One press on this button changes the reading of an exerciser's turn counter. It works in a 9.5 x 13.5 mm opening in the counter's 1.8 mm thick top, above a key switch whose plunger lies 6.5 mm below the outer face and moves 0.25 mm at 2.6 N; under the top there is room for 11.5 x 20 mm, and the button goes in from below before the circuit board. It must not fall out, must never be held down by the case, should be easy to find by eye and finger, and is made 100,000 times a year.

The switch's own dome can return the button, so no spring is needed. The button simply stands on the plunger by a 2.4 mm stem.

A flange of 10.8 x 15 mm under the opening keeps it in. Its upper face lies 0.5 mm below the case's top wall, so moulding tolerances can't make the case press the switch. The head is 9 x 13 mm, with 0.25 mm of play all round, and stands 1.5 mm proud. After the 0.25 mm stroke a fingertip still feels it.

It is moulded in red ABS with a straight pull. The head is hollow from below, with a 1.4 mm top and sides of about 1.3 mm, so most of the visible face doesn't sink. Its middle does as drawn: the solid 2.4 mm stem behind it is 1.7 times as thick as the top and will leave a shallow sink mark. Before the mould is made, the stem must become a cross of two 0.8 mm ribs, still 2.4 mm across. The upper edge is rounded by 0.6 mm.

The part in CadQuery (millimetres):

```python
"""Button. It stands on the key switch, with play over its flange so that the case never holds it down."""

import cadquery as cq

CASE_SKIN = 1.8
KEY_L = 9
KEY_W = 13
KEY_PROUD = 1.5
KEY_PLAY = 0.5
SWITCH_H = 1.5
BOARD_Z = -8


def rounded(length, width, radius):
    return cq.Sketch().rect(length, width).vertices().fillet(radius)


flange = -CASE_SKIN - KEY_PLAY
button = (
    cq.Workplane("XY", origin=(0, 0, flange))
    .placeSketch(rounded(KEY_L, KEY_W, 1))
    .extrude(KEY_PROUD - flange, taper=1)
    .faces(">Z")
    .edges()
    .fillet(0.6)
)
rim = (
    cq.Workplane("XY", origin=(0, 0, flange))
    .placeSketch(rounded(KEY_L + 1.8, KEY_W + 2, 1))
    .extrude(-1, taper=2)
)
pocket = (
    cq.Workplane("XY", origin=(0, 0, KEY_PROUD - 1.4))
    .placeSketch(rounded(KEY_L - 2.6, KEY_W - 2.6, 0.5))
    .extrude(-3.5, taper=-1)
)
# stem onto the key switch
stem = (
    cq.Workplane("XY", origin=(0, 0, KEY_PROUD - 1.4))
    .circle(1.2)
    .extrude(BOARD_Z + SWITCH_H - KEY_PROUD + 1.4, taper=1)
)

result = button.union(rim).cut(pocket).union(stem)
```
